Two levers of a switch's snap mechanism turn about one fixed axis on a 2.66 mm steel bridge, and this part is that axis. The lower lever, the thrower, is 3.42 mm thick, lies on the bridge and swings 21°. It is loaded 25 mm below its plate and tries to tip, so it must be held down. Above it the rocker swings 60° on a bronze bush, 10 mm in bore and 8 mm long, which must not rub on the thrower or lift off. The spring pushes the bush sideways with 262 N, 10.4 mm above the bridge. With a welded blade and 150 N on the handle, the rocker's side load grows to about 1 kN, low down. The handle's hub turns 16.6 mm above the bridge. Grease is applied at assembly, and 3,000 are needed a year.

The axle has a clip groove and a wide collar between two journals, so it is turned from bar. C10C is ductile enough for its tail to be riveted into the bridge. It is zinc plated.

The lower journal is 12.7 mm across and 3.62 mm long, which gives the thrower 0.2 mm of end play. The 22.2 mm collar above it holds the thrower down and carries the rocker's bush clear of it. The collar is only 1.2 mm thick, so it should be tested with a welded blade.

The upper journal is 9.94 mm for the 10 mm bore and 8.2 mm long for the 8 mm bush. A clip in a 7 mm groove keeps the bush on. The whole stack stands 15.7 mm high, 0.9 mm under the hub.

In normal use the spring bends the 8 mm tail with 262 N × 10.4 mm = 2.7 N·m, about 54 MPa; a welded blade adds the thrower's tilt.

The part in FreeCAD (millimetres):

```python
"""Axle. The thrower turns under its collar, the rocker above it."""

import FreeCAD as App
import Part
from FreeCAD import Vector

G12 = 2.66
G10 = 3.42
PLAY = 0.2
JOURNAL_PLAY = 0.06
AXLE_D = 10
AXLE_COLLAR = 1.2
BUSH_L = 8
AXLE_STEPS = [(12.7, G10 + PLAY), (22.225, AXLE_COLLAR), (AXLE_D - JOURNAL_PLAY, BUSH_L + PLAY), (7, 0.95), (AXLE_D - JOURNAL_PLAY, 1.7)]
AXLE_TAIL = (8, G12)


def with_tail(steps, tail, riveted=True):
    """A pin's steps and where they begin: its tail, below z = 0, is upset to a head 1.5 d across, or still straight."""
    d, grip = tail
    below = [(1.5 * d, d / 4), tail] if riveted else [(d, grip + 1.5**2 * d / 4)]
    return below + steps, -sum(length for _, length in below)


def turned(steps, z=0):
    """A stepped pin that rises from z."""
    cylinders = []
    for d, length in steps:
        cylinders.append(Part.makeCylinder(d / 2, length, Vector(0, 0, z)))
        z += length
    return cylinders[0].multiFuse(cylinders[1:]).removeSplitter()


riveted = True

result = turned(*with_tail(AXLE_STEPS, AXLE_TAIL, riveted))
Part.show(result)
```
